Between a robot arm's end flange and its tray sits one load-bearing part. Its datum is the flange's centre, x forward. The flange has the screws of ISO 9409-1-50-4-M6, four M6 on a 50 mm circle, with a raised 31.5 mm pilot and a 6 mm dowel at x = −25. A cable comes up through a 10 mm hole at x = 57. On top stand two handle stems, 10 mm thick, at y = ±40, their feet running from x = −158 to 16. They bring a forward push of 300 N, 225 mm above the flange. A plastic tray shell hangs on four points at x = −99 and 111, y = ±75, and its floor lies close beneath. A small sensor is screwed down at x = 91, y = ±23. Two frames are made each year.

All the interfaces lie on two parallel faces, so a flat plate is enough: 6061, 6 mm thick, laser-cut, then drilled, tapped and countersunk in a jig.

The push gives 300 × 0.225 = 67 N m at the flange. Over the 35 mm between the rows of M6 screws that is about 950 N a screw, which is little. The stems' feet run past the flange's centre and stiffen the plate where it bends.

Eight M5 countersunk screws hold the stems from below; their heads lie flush, because the tray's floor is close. The countersinks are 3 mm deep, so 3 mm of plate stays under the heads. Six millimetres also give the tray's M4 threads one and a half diameters. The plate is 284 × 184 mm, narrowed toward the rear, with two windows beside the sensor to save mass.

The model, in FreeCAD:

```python
"""Tray frame, drawn in the whole robot's coordinates: x forward, z up, the flange's centre at x = 234.4, y = 0, z = 882.3."""

import math

import FreeCAD as App
import Part
from FreeCAD import Vector

ANKLE_X, ANKLE_Z, LINK = 157, 432, 300
SHIN_LEAN, KNEE_BEND = 68, 110  # from upright; from straight
SHIN_ANGLE = 90 - SHIN_LEAN
CLEAR = {3: 3.4, 4: 4.5, 5: 5.5, 6: 6.6, 8: 9}
TRAY_FEET = [(x, y) for x in (135, 345) for y in (-75, 75)]
STEM_Y = 40
NECK_TOP = 115
NECK_WAY = 57
NECK_WAY_D = 10
TRAY_PILOT, TRAY_PCD = 31.5, 50  # ISO 9409-1-50-4-M6
FRAME_X, FRAME_HALF, FRAME_T = (74, 358), 92, 6
STEM_SCREWS = (86, 108, 170, 240)
STEM_SINK = 11.4
TRAY_SENSOR_X = 325
FLOOR_UNITS = {"Inertial unit": (0, 0, 30, 36, 14)}  # x, y, size


def polar(r, degrees):
    return r * math.cos(math.radians(degrees)), r * math.sin(math.radians(degrees))


def circle_of(pcd, count, start=0):
    return [polar(pcd / 2, start + 360 * k / count) for k in range(count)]


def rod(d, start, end):
    """A cylinder from one point to another."""
    way = Vector(*end) - Vector(*start)
    return Part.makeCylinder(d / 2, way.Length, Vector(*start), way)


def prism(points, z, height, r):
    """An upright prism on a polygon, its upright edges rounded by r."""
    corners = [Vector(x, y, z) for x, y in points]
    solid = Part.Face(Part.makePolygon(corners + corners[:1])).extrude(Vector(0, 0, height))
    return solid.makeFillet(r, [e for e in solid.Edges if e.BoundBox.ZLength > height / 2])


SHIN = polar(LINK, SHIN_ANGLE)
THIGH = polar(LINK, SHIN_ANGLE + KNEE_BEND)
HIP_X, HIP_Z = ANKLE_X + SHIN[0] + THIGH[0], ANKLE_Z + SHIN[1] + THIGH[1]
TRAY_BOLTS, TRAY_DOWEL = circle_of(TRAY_PCD, 4, 45), (-TRAY_PCD / 2, 0)
FRAME_Z = HIP_Z + NECK_TOP


def make_tray_frame():
    top = FRAME_Z + FRAME_T
    corners = [
        (FRAME_X[0], -STEM_Y - 14),
        (TRAY_FEET[0][0] - 12, -FRAME_HALF),
        (FRAME_X[1], -FRAME_HALF),
        (FRAME_X[1], FRAME_HALF),
        (TRAY_FEET[0][0] - 12, FRAME_HALF),
        (FRAME_X[0], STEM_Y + 14),
    ]
    frame = prism(corners, FRAME_Z, FRAME_T, 8)

    for side in (-1, 1):
        window = [(292, side * 32), (345, side * 32), (345, side * 60), (325, side * 76), (292, side * 76)]
        frame = frame.cut(prism(window, FRAME_Z, FRAME_T, 6))

    holes = [(TRAY_PILOT + 0.3, HIP_X, 0), (6.1, HIP_X + TRAY_DOWEL[0], TRAY_DOWEL[1]), (NECK_WAY_D, HIP_X + NECK_WAY, 0)]
    holes += [(CLEAR[6], HIP_X + x, y) for x, y in TRAY_BOLTS]
    # threads at their major diameter
    holes += [(4, x, y) for x, y in TRAY_FEET]
    holes += [(3, TRAY_SENSOR_X, y) for y in unit_ears("Inertial unit")]
    holes += [(CLEAR[5], x, y) for x in STEM_SCREWS for y in (-STEM_Y, STEM_Y)]
    for d, x, y in holes:
        frame = frame.cut(rod(d, (x, y, FRAME_Z), (x, y, top)))

    for x in STEM_SCREWS:
        for y in (-STEM_Y, STEM_Y):
            sink = Part.makeCone(STEM_SINK / 2, CLEAR[5] / 2, (STEM_SINK - CLEAR[5]) / 2, Vector(x, y, FRAME_Z))
            frame = frame.cut(sink)
    return frame


def unit_ears(name):
    reach = FLOOR_UNITS[name][3] / 2 + 5
    return -reach, reach


result = make_tray_frame()
Part.show(result)
```
